Background: a disinfection robot draws room air through a square H14 cassette into a welded aluminium air box. This part is the box's rear wall and the cassette's seat. All positions are in mm from the middle of its bottom edge, x to the right as seen from behind the robot, z up.

Requirements:
- It closes a box 230 wide and 245 high outside, of 2.66 sheet, with 5.3 outside radius at the upper corners.
- The cassette is 170 × 170, centred at (0, 140). Its foam gasket has a 154 × 154 opening and must seal on this wall.
- Two rails, 226 long and 9.525 thick, are welded on with centre lines 90.3 above and below the cassette's centre.
- The cassette slides in from −x. A hexagon standoff with an M4 stud, 8.1 across its corners, stops it. An M5 thumb screw with a 20 mm head keeps it there.
- Suction is up to 900 Pa.
- Yearly need: 120.

What matters here is a flat seat that stays flat when the rails and the box are welded to it. I use 4.76 mm 5052 sheet, laser-cut, then welded and anodised. The outline follows the box's outside.

The opening is 154 mm square with 8 mm corner radii. It matches the gasket's own opening, so the gasket bears on an 8 mm land all round.

The cassette's edges lie at x = ±85 mm. The standoff's M4 thread sits at x = 89.5 mm, which puts its corner about 0.5 mm beyond the edge. The thumb screw's M5 thread sits at x = −95.5 mm, so its 10 mm head radius also ends 0.5 mm from the cassette. The cassette is thus held within about a millimetre, and once the pressure on its gasket is released, taking out this one screw by hand clears its way. Both threads are tapped straight into the plate, M5 with almost six turns.

The model, in CadQuery:

```python
"""Filter plate, drawn lying flat: x is the brief's x, y is the brief's z, and the thickness runs to the rear from z = 0."""

import cadquery as cq

SHEET = 2.66
PLATE = 4.76

AIR_W = 230
AIR_H = 245
FILTER_SIZE = 170
FILTER_STOP_AT = (FILTER_SIZE / 2 + 4.5, 0)
FILTER_KEEP_AT = (-FILTER_SIZE / 2 - 10.5, 0)
FILTER_OPEN = FILTER_SIZE - 16

z = 140

plate = (
    cq.Workplane("XY")
    .center(0, AIR_H / 2)
    .rect(AIR_W, AIR_H)
    .extrude(PLATE)
    .edges("|Z and >Y")
    .fillet(2 * SHEET)
)

opening = (
    cq.Workplane("XY", origin=(0, z, 0))
    .rect(FILTER_OPEN, FILTER_OPEN)
    .extrude(PLATE)
    .edges("|Z")
    .fillet(8)
)

holes = (
    cq.Workplane("XY")
    .moveTo(FILTER_STOP_AT[0], z)
    .circle(4 / 2)
    .moveTo(FILTER_KEEP_AT[0], z)
    .circle(5 / 2)
    .extrude(PLATE)
)

result = plate.cut(opening).cut(holes)
```
